Please do the stand for a small peristaltic pump. The motor goes on its front, the pump head on its rear, and both share four M3 screws on a circle of 21.9 mm radius, at top, bottom and sides. The head has a spigot, 27.6 mm across and 1.8 mm long, that must reach through to centre on the motor's pilot.

Datum: the floor plate's top and the rear mounting face, seen from the rear. The shaft is 105 mm up. Two M4 screws come up through the floor, 18 mm to either side of the shaft and 16 mm in front of the face. A drip tray hangs on the face by one M3 screw, 10 mm left and 71 mm up.

The motor is 42 mm square, weighs 220 g and gives off about 2.6 W on average. A temperature-sensitive cell has its own stand, beginning 46 mm to the right; leave at least 8 mm of air. Drips are likely. 200 a year.

Heat decides the material: the stand is also the motor's cooler. I fold it from 2 mm 5052-H32, laser-cut and left bare, as a channel 70 mm wide and 145 mm high with 30 mm sides. Both faces together give about 0.037 m², so 2.6 W warms it by roughly 2.6 / (5 x 0.037) = 14 K. Its edge stays 11 mm from the cell's stand.

The sides stiffen the web against the overhanging motor. A foot folded forward from the web takes the floor screws in clinch nuts; the corners beside it are cut away so that the folds do not collide.

At 2 mm the web is just thicker than the 1.8 mm spigot, so the pump head seats flat. The 28 mm hole leaves the centring to the motor's pilot. The tray's screw also gets a clinch nut, as 2 mm of sheet is too thin for a good thread.

The part in CadQuery (millimetres):

```python
"""Pump bracket. Carries the pump, and sheds its motor's heat.

Origin: on the floor plate's top, under the shaft, in the rear mounting face. y runs forward, so the code's FRONT is the brief's rear.
PUMP_Z, DRIP_Z and BRACKET_TOP count from the bench, 10 below the origin.
"""

from math import sqrt
import cadquery as cq

FOOT_H = 8
SHEET_T = 2
SHEET_R = 2
FLOOR_Z = FOOT_H + SHEET_T
CLEAR = {3: 3.4, 4: 4.5}
CLINCH_HOLE = {3: 4.2, 4: 5.4}
MOTOR_HOLES = 31
RELIEF, RELIEF_H = 7, 5.5  # beside the foot of a folded channel
PUMP_X = 160
PUMP_Z = 115
PUMP_BRACKET_W, PUMP_BRACKET_SIDE, BRACKET_TOP, BRACKET_FOOT = 70, 30, 155, 28
PUMP_SCREWS = [(-18, 16), (18, 16)]
TRACK_SPIGOT_D = 27.6
DRIP_X = 130
DRIP_Z = 66
DRIP_SCREWS = [(-40, 15), (40, 15)]
RIGHT = (1, 0, 0)
FRONT = (0, -1, 0)


def block(width, depth, height, y=0, z=0):
    """A box centred on x = 0, with its low sides at y and z."""
    return cq.Workplane("XY", origin=(0, y, z)).box(width, depth, height, centered=(True, False, False))


def channel(width, side, height, foot):
    """A channel that stands on a foot folded from its web; the web's face is y = 0."""
    outer_r = SHEET_R + SHEET_T
    inside = block(width - 2 * SHEET_T, side - SHEET_T, height, y=SHEET_T).edges("|Z and <Y").fillet(SHEET_R)
    body = (
        block(width, side, height)
        .edges("|Z and <Y")
        .fillet(outer_r)
        .cut(inside)
        .cut(block(width, outer_r, RELIEF_H))
    )

    foot_w = width - 2 * RELIEF
    above = (
        block(foot_w, foot - SHEET_T, RELIEF_H - SHEET_T, y=SHEET_T, z=SHEET_T)
        .edges("|X and <Y and <Z")
        .fillet(SHEET_R)
    )
    folded_foot = block(foot_w, foot, RELIEF_H).edges("|X and <Y and <Z").fillet(outer_r).cut(above)
    return body.union(folded_foot)


def on_bracket(z0):
    """The web of the pump's or the cell's bracket, from its middle at one height. Seen from the rear, x runs to the right."""
    return cq.Workplane(cq.Plane(origin=(0, 0, z0 - FLOOR_Z), xDir=RIGHT, normal=FRONT))


result = (
    channel(PUMP_BRACKET_W, PUMP_BRACKET_SIDE, BRACKET_TOP - FLOOR_Z, BRACKET_FOOT)
    .copyWorkplane(on_bracket(PUMP_Z))
    .pushPoints([(0, 0)])
    .hole(TRACK_SPIGOT_D + 0.4, SHEET_T)
    .polarArray(MOTOR_HOLES / sqrt(2), 0, 360, 4)
    .hole(CLEAR[3], SHEET_T)
    .copyWorkplane(on_bracket(DRIP_Z))
    .pushPoints([(PUMP_X - DRIP_X + x, z) for x, z in DRIP_SCREWS[:1]])
    .hole(CLINCH_HOLE[3], SHEET_T)
    .copyWorkplane(cq.Workplane("XY", origin=(0, 0, SHEET_T)))
    .pushPoints(PUMP_SCREWS)
    .hole(CLINCH_HOLE[4], SHEET_T)
)
```
